The fork of a hand-cranked lift has two arms joined at the rear by this member. Sizes are from its centre.

- The arms are rectangular tubes, 38 mm wide and 64 mm high. They run forward at right angles, with their axes 271 mm either side.
- Each arm carries 1,450 N, 374 mm ahead of this member's axis; 1.5 times that in the proof test.
- Two 12 mm ribs hold the member to the lifting carriage. They lie 56 to 68 mm either side of centre.
- The fork is used either way up, so top and bottom must serve alike.
- Outdoor site use, with knocks at the corners.
- 1,500 a year.

Each arm twists this member as well as bending it, so a closed section is right. An open channel of the same weight would twist far more. I use the arms' own size of stock, 38 x 64 x 3 mm box tube in S355, so that the corners meet wall to wall.

The twist is 1,450 N x 374 mm = 542 N·m, which gives about 42 MPa of shear in the walls. From rib to arm the bending is 1,450 x 203 mm = 294 N·m, or about 32 MPa. Both leave ample room for the proof load.

The ends are sawn at 45 degrees: 580 mm long at the rear face and 504 mm at the front. A mitre leaves no open tube end at the corner and gives a weld all round. The section is symmetrical, so the fork can be turned over. It is powder coated once the fork is welded.

The model, in OpenSCAD:

```openscad
// Crossbar.

$fn = 96;

TUBE_WALL = 3;
TUBE_CORNER = 1.5;
FORK_TUBE = [38, 64];
FORK_W = 580;

w = FORK_TUBE[0];
d = FORK_TUBE[1];
x = (FORK_W - w) / 2;

module rounded_rect(size, r) {
    offset(r = r)
        offset(delta = -r)
            square(size, center = true);
}

// Stock tube along z with mitred ends
module tube() {
    linear_extrude(height = 2 * FORK_W, center = true)
        difference() {
            rounded_rect([w, d], TUBE_CORNER * TUBE_WALL);
            rounded_rect(
                [w - 2 * TUBE_WALL, d - 2 * TUBE_WALL],
                TUBE_CORNER * TUBE_WALL - TUBE_WALL
            );
        }
}

// 45 degree mitres, longest on the +x side
module mitres() {
    rotate([90, 0, 0])
        linear_extrude(height = 2 * d, center = true)
            polygon([[-w, w - x], [w, -w - x], [w, x + w], [-w, x - w]]);
}

intersection() {
    tube();
    mitres();
}
```
